- At the end of a paint robot's wrist, this part holds the last bearing and its seal, so that both can be assembled on the bench.
- Datum: the wrist barrel's end face, 124 mm in diameter; plus is outward.
- Barrel: bore 104 mm, 17 mm deep; eight M4 threads, 8 mm deep, on a 114 mm circle.
- Bearing: outer race 96 × 8 mm from −7 to +1, 90 mm inside, put in from behind. A threaded ring M98 × 1, 8 mm wide, clamps it from −15 to −7.
- Seal: 86 × 96 × 6 mm, on a shaft land that reaches from +1 to +11. The shaft's larger flange turns from +11 on.
- A 4 mm gauge pin enters from the side at +5, midway between two screws.
- Tilting moment 120 N m. Solvent and overspray outside, grease inside.
- Volume: 400 a year.

Bearing seat, thread, seal seat and pilot all share one axis, so the part is turned. Aluminium 6061 keeps weight off the wrist's end, and bears solvent without a coating.

A 104 mm spigot, 15 mm long, centres it in the barrel. The wall is 4 mm round the race and 3 mm outside the M98 thread. A shoulder of 91 mm bore stops the race at +1 and clears the 86 mm shaft. The threaded ring pushes the race against it from behind.

The outer flange is 10 mm thick and as wide as the barrel. Flange sealant between their faces keeps solvent out and grease in. Eight M4 screws take the tilt at 4 × 120 / (8 × 0.114) = 530 N each, far below their preload. Their heads are sunk 4.5 mm, so that none stands out beside the turning tool flange.

The seal goes in from outside after the bearing. The gauge pin has a reamed hole in the flange's edge.

CAD program (build123d, mm):

```python
"""Flange cartridge. The barrel's end face lies at z = 68, and z points outward."""

import math
from collections import namedtuple
from build123d import *

Round = namedtuple("Round", "start outer inner", defaults=[()])
Holes = namedtuple("Holes", "places d depth kind sink")
Ring = namedtuple("Ring", "bore outside width")
PITCH = {3: 0.5, 4: 0.7, 5: 0.8, 6: 1, 7: 1, 8: 1.25, 10: 1.5, 12: 1.75, 16: 2, 20: 2.5}
CLEARANCE = {3: 3.4, 4: 4.5, 5: 5.5, 6: 6.6, 8: 9, 10: 11, 12: 13.5, 16: 17.5, 20: 22}
CAP_HEAD = {3: (5.5, 2.5), 4: (7, 3), 5: (8.5, 4), 6: (10, 5), 8: (13, 6), 10: (16, 8), 12: (18, 10), 16: (24, 14), 20: (30, 17)}  # ISO 4762: head, key
PLAY = 0.05
LEAD_IN = 0.5
FLIP = Rot(180, 0, 0)


def polar(radius, angle):
    return radius * math.cos(math.radians(angle)), radius * math.sin(math.radians(angle))


def bolt_circle(diameter, count, shift=0.5):
    return [polar(diameter / 2, 360 * (k + shift) / count) for k in range(count)]


def above(z, spots, frame=Pos()):
    return [frame * Pos(x, y, z) for x, y in spots]


def around(diameter, z, angles):
    return [Rot(0, 0, angle) * Pos(diameter / 2, 0, z) * Rot(0, 90, 0) for angle in angles]


def clear(places, size, depth, sunk=0):
    return Holes(places, CLEARANCE[size], depth, "drill", (CAP_HEAD[size][0] + (2 if size > 6 else 0.5), sunk) if sunk else None)


def datum(*places, depth=4):
    """One on each side of each joint: a gauge with two pins enters both when the axis stands at zero"""
    return Holes(list(places), 4, depth, "ream to the floor", None)


ROLLER_140, ROLLER_110, ROLLER_100, ROLLER_80 = (Ring(bore, bore + 16, 8) for bore in (140, 110, 100, 80))  # slim crossed roller bearings
FLANGE_SEAL = Ring(86, 96, 6)
INNER_AT = 61
FLANGE_PRESSER = Ring(89, 98, 8)


def pressed_seat(sizes, roller, at):
    """The lengths of a bore in which a presser ring stands ahead of its bearing: way in, thread, relief and seat."""
    return (sizes.outside + 0.2, at - sizes.width), (sizes.outside, at - 2), (sizes.outside + 0.5, at + 1), (roller.outside, at + roller.width)


BEND_BALL = 124
BARREL_END = 68
CARTRIDGE_TO = 78
CARTRIDGE_SPIGOT = 104
CARTRIDGE_SPOTS = bolt_circle(114, 8)
CARTRIDGE = Round(INNER_AT - FLANGE_PRESSER.width, ((CARTRIDGE_SPIGOT - PLAY, BARREL_END), (BEND_BALL, CARTRIDGE_TO)),
                  (*pressed_seat(FLANGE_PRESSER, ROLLER_80, INNER_AT)[1:], (91, CARTRIDGE_TO - FLANGE_SEAL.width), (FLANGE_SEAL.outside, CARTRIDGE_TO)))
CARTRIDGE_HOLES = clear(above(CARTRIDGE_TO, CARTRIDGE_SPOTS), 4, CARTRIDGE_TO - BARREL_END, sunk=4.5)
CARTRIDGE_DATUM = datum(*around(BEND_BALL, (BARREL_END + CARTRIDGE_TO) / 2, [135]))


def outline(corners, inset=0.0):
    """A face from corners (x, y, radius) that run anticlockwise, with all sides drawn in by inset."""
    points = [Vector(x, y) for x, y, *_ in corners]
    arcs = []
    for k, point in enumerate(points):
        come, go = (point - points[k - 1]).normalized(), (points[(k + 1) % len(points)] - point).normalized()
        turn = math.atan2(come.cross(go).Z, come.dot(go))
        inward = Vector(-come.Y - go.Y, come.X + go.X).normalized()
        corner = point + inward * inset / math.cos(turn / 2)
        radius = max(corners[k][2] - math.copysign(1, turn) * inset, 3) if corners[k][2:] and corners[k][2] else 0
        reach = radius * math.tan(abs(turn) / 2)
        arcs.append((corner - come * reach, corner + inward * math.copysign(radius / math.cos(turn / 2) - radius, turn), corner + go * reach))
    edges = []
    for k, arc in enumerate(arcs):
        edges.append(Edge.make_line(arcs[k - 1][2], arc[0]))
        if arc[0] != arc[2]:
            edges.append(Edge.make_three_point_arc(*arc))
    return Face(Wire(edges))


def steps(start, lengths):
    """The corners (radius, z) along one side of a turned shape."""
    points = []
    for *diameters, end in lengths:
        points += [(diameters[0] / 2, start), (diameters[-1] / 2, end)]
        start = end
    return [point for k, point in enumerate(points) if not k or point != points[k - 1]]


def led_in(points):
    """The same corners, with a chamfer on each square outside edge that has room for one."""
    result = []
    for k, point in enumerate(points):
        here = Vector(point)
        come, go = here - Vector(points[k - 1]), Vector(points[(k + 1) % len(points)]) - here
        if point[0] and come.cross(go).Z > 0 and abs(come.dot(go)) < 1e-6 and min(come.length, go.length) > 1.6:
            result += [tuple(here - come.normalized() * LEAD_IN)[:2], tuple(here + go.normalized() * LEAD_IN)[:2]]
        else:
            result.append(point)
    return result


def profile(shape):
    return led_in(steps(shape.start, shape.outer) + steps(shape.start, shape.inner or ((0, shape.outer[-1][-1]),))[::-1])


def half_section(corners):
    return Plane.XZ * outline(corners)


def turn(shape, frame=Pos(), mode=Mode.ADD):
    revolve(frame * half_section(profile(shape)), Axis.Z.located(frame), mode=mode)


def drilled_depth(holes):
    return holes.depth + {"tap": 2 * PITCH.get(holes.d, 0), "ream": 1}.get(holes.kind, 0)


def drill_size(holes):
    if "tap" in holes.kind:
        return round(holes.d - PITCH[holes.d] + 0.01, 1)
    return holes.d - 0.2 if "ream" in holes.kind else holes.d


def drill(*patterns):
    cutters = []
    for holes in patterns:
        lengths = [(holes.d, holes.depth)]
        if holes.kind in ("tap", "ream"):
            lengths.append((drill_size(holes), drilled_depth(holes)))
        if holes.kind == "countersink":
            lengths = [(holes.sink[0] + 1, holes.d, (holes.sink[0] - holes.d) / 2), *lengths]
        elif holes.sink:
            lengths.insert(0, holes.sink)
        corners = steps(-0.5 if holes.kind == "countersink" else 0, lengths)
        cutter = Solid.revolve(FLIP * half_section([(0, corners[0][1]), *corners, (0, corners[-1][1])]), 360, Axis.Z)
        cutters += [place * cutter for place in holes.places]
    add(cutters, mode=Mode.SUBTRACT)


def turned(shape, *holes):
    with BuildPart() as part:
        turn(shape)
        if holes:
            drill(*holes)
    return part.part


result = turned(CARTRIDGE, CARTRIDGE_HOLES, CARTRIDGE_DATUM)
```
